- Job: closes the gap between a chipper's cutter housing and the deck below, so that chips and dust fall through the deck without escaping.
- Datum: centre of the deck's 98 x 134 mm opening, on the deck's top face; x across (98 mm), y along.
- Housing: its flat lower edge stands 20 mm above the deck. Inside x ±48, y ±66; outside x ±56, y −72 to +76.
- A chip screen of 94 x 132 mm must pass through from below.
- Deck fixings: four M6 standoffs, 8.7 mm in diameter and 9 mm high, at x ±58.5, y −69.5 and +87.5. Screw heads are 10 mm wide and 6 mm high.
- Room: x up to +71, y up to +98.
- Wet chips, outdoors; the housing vibrates.
- 3,000 a year.

The joint has to seal against a welded edge that is neither flat nor still, so the pad is EPDM rubber, which stands weather, compression moulded. It is 21 mm high in a 20 mm gap and is squeezed 1 mm.

Squeezing a solid block that size would take much force. The underside is therefore cored 11 mm deep, leaving 4 mm walls round the outlet and the outer edge; the housing's 8 mm sides press mainly on the inner wall. The opening is 98 x 134 mm, which lets the screen through with 1 mm or more to spare on each side.

Two standoffs lie partly under the housing, so the screws are sunk in 11 mm counterbores and their heads end 5 mm below its edge. The rubber stands 0.5 mm above each standoff: the screw nips it, then tightens on steel. Holes of 8.4 mm grip the standoffs.

The part in CadQuery (millimetres):

```python
"""Outlet pad, about its own middle on the deck's top face: the centre of the deck's opening, the brief's datum, lies at y = -9."""

import cadquery as cq

SLEEVE_GRIP = 0.3
DECK_T = 3
PAD_NUT = (8.7, 12)
PAD_Y, PAD_L, PAD_W, PAD_H, PAD_INSET = -202, 136, 176, 21, 9.5
OUTLET_Y = -211
OUTLET = (98, 134, 2)
PAD_WALL = 4
PAD_TOP = 10
HOUSING_X = -126


def grid(length, width, x=0, y=0):
    return [(x + i * length / 2, y + j * width / 2) for i in (-1, 1) for j in (-1, 1)]


PAD_SCREWS = grid(PAD_L - 2 * PAD_INSET, PAD_W - 2 * PAD_INSET, HOUSING_X, PAD_Y)


def pad_room():
    """Cored from below, so that the housing squeezes only a thin wall."""
    height = PAD_H - PAD_TOP
    outlet_wall = (
        cq.Workplane("XY")
        .center(0, OUTLET_Y - PAD_Y)
        .rect(OUTLET[0] + 2 * PAD_WALL, OUTLET[1] + 2 * PAD_WALL)
        .extrude(height)
    )
    screw_posts = (
        cq.Workplane("XY")
        .pushPoints([(x - HOUSING_X, y - PAD_Y) for x, y in PAD_SCREWS])
        .rect(2 * PAD_INSET, 2 * PAD_INSET)
        .extrude(height)
    )
    return (
        cq.Workplane("XY")
        .rect(PAD_L - 2 * PAD_WALL, PAD_W - 2 * PAD_WALL)
        .extrude(height)
        .cut(outlet_wall)
        .cut(screw_posts)
    )


outlet = (
    cq.Workplane("XY")
    .center(0, OUTLET_Y - PAD_Y)
    .rect(OUTLET[0], OUTLET[1])
    .extrude(PAD_H)
    .edges("|Z")
    .fillet(OUTLET[2])
)

pad = (
    cq.Workplane("XY")
    .rect(PAD_L, PAD_W)
    .extrude(PAD_H)
    .edges("|Z")
    .fillet(3)
    .cut(outlet)
    .cut(pad_room())
    .faces(">Z")
    .workplane(origin=(0, 0, PAD_H))
    .pushPoints([(x - HOUSING_X, y - PAD_Y) for x, y in PAD_SCREWS])
    .cboreHole(PAD_NUT[0] - SLEEVE_GRIP, 11, PAD_H + DECK_T - PAD_NUT[1] - 0.5)
)

result = pad
```
